A small junction box hangs on the side of our camera column. This job is its lower end, where the main cable comes in.

Distances are from the column's axis, and sideways from the box's centre line. The column has a flat at 62, 12.4 high, with two M4 threads at ±13; the wall there is only 4.4 mm thick. The sheet cover slides over the end: its inside faces are at 96 and at ±20, and two M3 screws come through it at ±6, at the end's mid-height. The cable enters from below through an M16 × 1.5 gland with 12 mm of thread, on an axis at 79.

Someone may tug the cable with 100 N. Indoor use, twelve a year.

The end has to hold the cable, carry the cover and stand on a thin tube wall. One solid block does all three, milled from 6061-T6 bar.

It is 12 mm thick, which gives the gland its full thread and still fits the 12.4 mm flat. It reaches from 62 to 96, so the cover lies against its outer face, and it is 39 wide, which leaves 0.5 mm on each side for sliding the cover on.

Two M4 × 30 screws pass through the block into the column. Their heads sit in 8 mm counterbores, under the cover. The M16 hole lies between them with 2.75 mm of metal on each side. A 100 N tug acts 17 mm from the flat; over half the block's height this is 1,700/6 = 283 N, shared by two screws. The M3 threads for the cover are 7 deep and end short of the gland's hole.

The part in CadQuery (millimetres):

```python
"""Box bottom."""

import cadquery as cq

SHEET_GAP = 0.5
MIDDLE_FLAT_R = 50
WAY_UP = 0.5
ROLLER_TO_WAY = 9
ROLLER_IN = 3
GUIDE_GAP = 0.5
LOWER_SEAT_R = MIDDLE_FLAT_R + WAY_UP + ROLLER_TO_WAY + ROLLER_IN - GUIDE_GAP
BOX_W = 44
BOX_R = 98
BOX_T = 2
BOX_END_T = 12
BOX_SCREW_Y = 13
BOX_COVER_SCREW_Y = 6
BOX_GLAND = (79, 0)
CLEARANCE = {3: 3.4, 4: 4.5, 5: 5.5, 6: 6.6, 8: 8.4, 12: 13.5}
CAP_HEAD = {3: 5.5, 4: 7, 5: 8.5, 6: 10, 8: 13}


def box_end(gland):
    """x from the column's axis."""
    y, x = BOX_W / 2 - BOX_T - SHEET_GAP, BOX_R - BOX_T
    p = (
        cq.Workplane("XY", origin=(LOWER_SEAT_R, 0, 0))
        .box(x - LOWER_SEAT_R, 2 * y, BOX_END_T, centered=(False, True, True))
        .edges("|Z and >X")
        .fillet(BOX_T)
        .copyWorkplane(cq.Workplane("YZ", origin=(x, 0, 0)))
        .pushPoints([(s * BOX_SCREW_Y, 0) for s in (-1, 1)])
        .cboreHole(CLEARANCE[4], CAP_HEAD[4] + 1, x - LOWER_SEAT_R - 26)
        .pushPoints([(s * BOX_COVER_SCREW_Y, 0) for s in (-1, 1)])
        .circle(3 / 2)
        .cutBlind(-7)
    )
    if gland:
        p = (
            p.copyWorkplane(cq.Workplane("XY", origin=(0, 0, BOX_END_T / 2)))
            .pushPoints([BOX_GLAND])
            .hole(16)
        )
    return p


result = box_end(gland=True)
```
